Users open this cover in a quadcopter's belly by hand to change an 8 g lithium cell, which rests on it at z 4.3 mm. With the origin on the floor under the craft's centre and the nose toward +y, the opening is 30.6 mm wide and runs from y -14 to y 14, its front edge bowed back to y 11.4 in the middle. The floor round it is 1 mm thick with its upper face at z 4.4. Above both sides of the opening, at y -7.5 and 2.5, ribs 13.9 mm and more from the middle end at z 4.35 and keep the cover from being pushed in. From the opening a window 7.8 mm wide runs under the core wall, which is cut away there up to z 4.5 and ends at y -15.1, and on through the floor back to y -19.1, then 5 mm wide to y -22.9; above z 8, a folded arm stands at y -19. The cell gets warm, the craft falls often, and 100,000 covers are needed each year.

A cover that opens without tools needs a hook and a snap. I mould both in one piece with it, in ABS, which bears the repeated bending of a latch.

At the front a tongue 7 mm wide and 1.7 mm long slips over the floor. At the back there are less than 4 mm between core wall and folded arm, too little for a long flat spring. The latch therefore stands up as a U, 1.1 mm thick with a 1.4 mm gap, and reaches z 10.5, so both legs share the bending. Two barbs overlap the floor by 0.6 mm, and a tab between them reaches the fingertip.

The cover follows the belly's curve with a 1 mm wall and 0.1 mm of gap at its edge. Two cross ribs carry the cell at z 4.3 and stiffen the panel. Three slots of 12 x 1.4 mm let warm air out. Letting go at about 3 N is an estimate, to be tested.

CAD program (build123d, mm):

```python
"""Hatch."""

import functools
import math
from collections import namedtuple
from build123d import *

WALL = 1
DRAFT = 1
FILLET, BLEND = 0.4, 0.7  # radii in the saucer's profile: at its groove, and at the edge and crest of the room above it
SHUT_OFF = 4  # lean of the sides on which a mould's halves close on each other
SEAM = 0.1  # gap between mouldings that lie side by side
Z_CORE = 13.7  # top of the room above the saucer
DISC_R = 32
CORE_X, CORE_Y, CORE_R = 16.3, 15, 3.4
Z_RIM = 4.7
DISH = [(DISC_R, 3.4), (28.3, 2.2), (23.6, 1.6), (21.6, 2.2), (19.6, 3.4)]  # underside, from the rim to the groove
DOME_Z = 1.3
PIN_DRAFT = 0.6
Z_LEDGE = DISH[-1][1] + WALL
BAY_RIB_Y = (-7.5, 2.5)
HATCH_X, HATCH_Y, HATCH_R, HATCH_BOW = CORE_X - WALL, CORE_Y - WALL, CORE_R - WALL, 2.6
VENT_L, VENT_W, VENT_Y = 12, 1.4, (7, -2.5, -10.5)
TONGUE_W, TONGUE_L = 7, 1.7  # hooks over the ledge
LATCH_W, LATCH_TAB_W, LATCH_T, LATCH_TOP = 7.4, 4.6, 1.1, 10.5
LATCH_Y, LATCH_GAP, LATCH_END, BARB = -15.4, 1.4, -22.6, 0.6
LATCH_FLOOR = DOME_Z + 1.1
Z_CELL = 4.3
Via = namedtuple("Via", "x y")
HIGH = (Align.CENTER, Align.CENTER, Align.MAX)


def outline(points, plane=Plane.XY):
    """A closed sketch through points: (x, y) is a corner, (x, y, r) a rounded one, Via(x, y) lies on an arc between its neighbours."""
    path = []
    if sum(a[0] * b[1] - a[1] * b[0] for a, b in zip(points, [*points[1:], points[0]])) < 0:
        points = points[::-1]
    for before, point, after in zip([points[-1], *points], points, [*points[1:], points[0]]):
        if len(point) == 2:
            path.append(point)
            continue
        corner = Vector(point[:2])
        back, on = ((Vector(p[:2]) - corner).normalized() for p in (before, after))
        half = math.radians(back.get_angle(on)) / 2
        middle = corner + (back + on).normalized() * point[2] * (1 / math.sin(half) - 1)
        start, end = (corner + way * point[2] / math.tan(half) for way in (back, on))
        path += [(start.X, start.Y), Via(middle.X, middle.Y), (end.X, end.Y)]
    with BuildSketch(plane) as sketch:
        with BuildLine():
            for before, point, after in zip([path[-1], *path], path, [*path[1:], path[0]]):
                if isinstance(point, Via):
                    ThreePointArc(before, tuple(point), after)
                elif not isinstance(after, Via):
                    Line(point, after)
        make_face()
    return sketch.sketch.face()


def turned(points, blends=()):
    """A solid of revolution about z from a profile of (radius, height) points; blends: (point, radius) for corners beside arcs."""
    with BuildPart() as part:
        with BuildSketch(Plane.XZ) as profile:
            add(outline(points))
            for point, radius in blends:
                fillet(profile.vertices().sort_by_distance(point)[0], radius)
        revolve(axis=Axis.Z)
    return part.part


def lean(height, draft=DRAFT):
    return height * math.tan(math.radians(draft))


@functools.cache
def base_dish(inset):
    """The lower saucer, or the room above it at that depth."""
    rim, flank, crest, slope, groove = [(r + 0.3 * inset * (i > 2), z + inset) for i, (r, z) in enumerate(DISH)]
    top = Z_CORE if inset else Z_RIM
    edge = (DISC_R - inset, rim[1] - 0.3 * inset)
    return turned([(0, top), (edge[0], top), edge, Via(*flank), crest, Via(*slope), groove, Via(groove[0] / 2, DOME_Z + inset + (DISH[-1][1] - DOME_Z) / 4), (0, DOME_Z + inset)],
                  [(groove, FILLET), *[(point, BLEND) for point in (edge, crest) if inset == WALL]])


def hatch_plan(gap, z):
    x, y = HATCH_X - gap, HATCH_Y - gap
    end = x - HATCH_R - 0.4
    return outline([(x, -y, HATCH_R - gap), (x, y, HATCH_R - gap), (end, y), Via(0, y - HATCH_BOW), (-end, y), (-x, y, HATCH_R - gap), (-x, -y, HATCH_R - gap)], Plane.XY.offset(z))


def box_plan(x, y0, y1, r0, r1, z):
    """A rectangle, 2 x wide, with radius r0 at its corners at y0 and r1 at those at y1."""
    return outline([(px, py, r) if r else (px, py) for px, py, r in ((x, y0, r0), (x, y1, r1), (-x, y1, r1), (-x, y0, r0))], Plane.XY.offset(z))


def latch_sides():
    """The latch narrows toward its loop, where the core shuts on the blade that forms its gap."""
    half, foot, top = LATCH_W / 2, LATCH_FLOOR - LATCH_T, LATCH_TOP + 1
    narrow = half - lean(top - foot, SHUT_OFF)
    with BuildPart() as sides:
        extrude(outline([(-half, 0), (half, 0), (half, foot), (narrow, top), (-narrow, top), (-half, foot)], Plane.XZ), amount=-LATCH_END + 2)
    return sides.part


def latch_loop():
    """The U-shaped spring of the latch."""
    first, second = LATCH_Y - LATCH_T, LATCH_Y - LATCH_T - LATCH_GAP
    back, middle, bend = second - LATCH_T, first - LATCH_GAP / 2, LATCH_TOP - LATCH_T - LATCH_GAP / 2
    slant, floor, root = lean(bend, PIN_DRAFT), LATCH_FLOOR, 0.6 - HATCH_Y
    spring = [(root, floor), (first, floor, 0.5), (first - slant, bend), Via(middle, bend + LATCH_GAP / 2 - slant), (second + slant, bend), (second, floor - LATCH_T), (back, floor - LATCH_T),
              (back + slant, bend), Via(middle, LATCH_TOP - slant), (LATCH_Y - slant, bend), (LATCH_Y, floor + LATCH_T), (root, floor + LATCH_T)]
    barb = outline([(back + 0.2, Z_LEDGE), (back - SEAM - BARB, Z_LEDGE), (back - SEAM - BARB, Z_LEDGE + 0.3), (back + 0.2, Z_LEDGE + 1.5)], Plane.YZ)
    with BuildPart() as latch:
        extrude(outline(spring, Plane.YZ), amount=LATCH_W / 2, both=True)
        for side in (1, -1):
            extrude(Pos(side * (LATCH_W + LATCH_TAB_W + 0.4) / 4, 0, 0) * barb, amount=(LATCH_W - LATCH_TAB_W - 0.4) / 4, both=True)
        add(latch_sides(), mode=Mode.INTERSECT)
        tab = [(back + 0.3, floor - LATCH_T), (back + 0.3, floor), (LATCH_END, floor), (LATCH_END, floor - 1.6), (LATCH_END + LATCH_T, floor - 1.6), (LATCH_END + 1.4, floor - LATCH_T)]
        extrude(outline(tab, Plane.YZ), amount=LATCH_TAB_W / 2, both=True)
    return latch.part


@functools.cache
def make_hatch():
    front, hook = HATCH_Y - HATCH_BOW - SEAM, Z_LEDGE + 0.05
    with BuildPart() as hatch:
        add(base_dish(0))
        add(base_dish(WALL), mode=Mode.SUBTRACT)
        with BuildPart() as ribs:  # carry the cell
            with Locations(*[(0, y, Z_CELL) for y in BAY_RIB_Y]):
                Box(2 * HATCH_X + 1, WALL, 4, align=HIGH)
            extrude(box_plan(TONGUE_W / 2, front - WALL, front + 1, 0, 0, hook), amount=-4, taper=-SHUT_OFF)
            add(base_dish(WALL / 2), mode=Mode.INTERSECT)
        extrude(hatch_plan(SEAM, hook), amount=-hook, taper=PIN_DRAFT, mode=Mode.INTERSECT)
        tongue = [(front - WALL, hook), (front + TONGUE_L, hook), (front + TONGUE_L, hook + 0.8), (front + 1, hook + LATCH_T), (front - WALL, hook + LATCH_T, 0.6)]
        extrude(outline(tongue, Plane.YZ), amount=TONGUE_W / 2, both=True)
        add(latch_loop())
        with BuildSketch():
            with Locations(*[(0, y) for y in VENT_Y]):
                SlotOverall(VENT_L, VENT_W)
        extrude(amount=Z_LEDGE, taper=PIN_DRAFT, mode=Mode.SUBTRACT)
    return hatch.part


result = make_hatch()
```
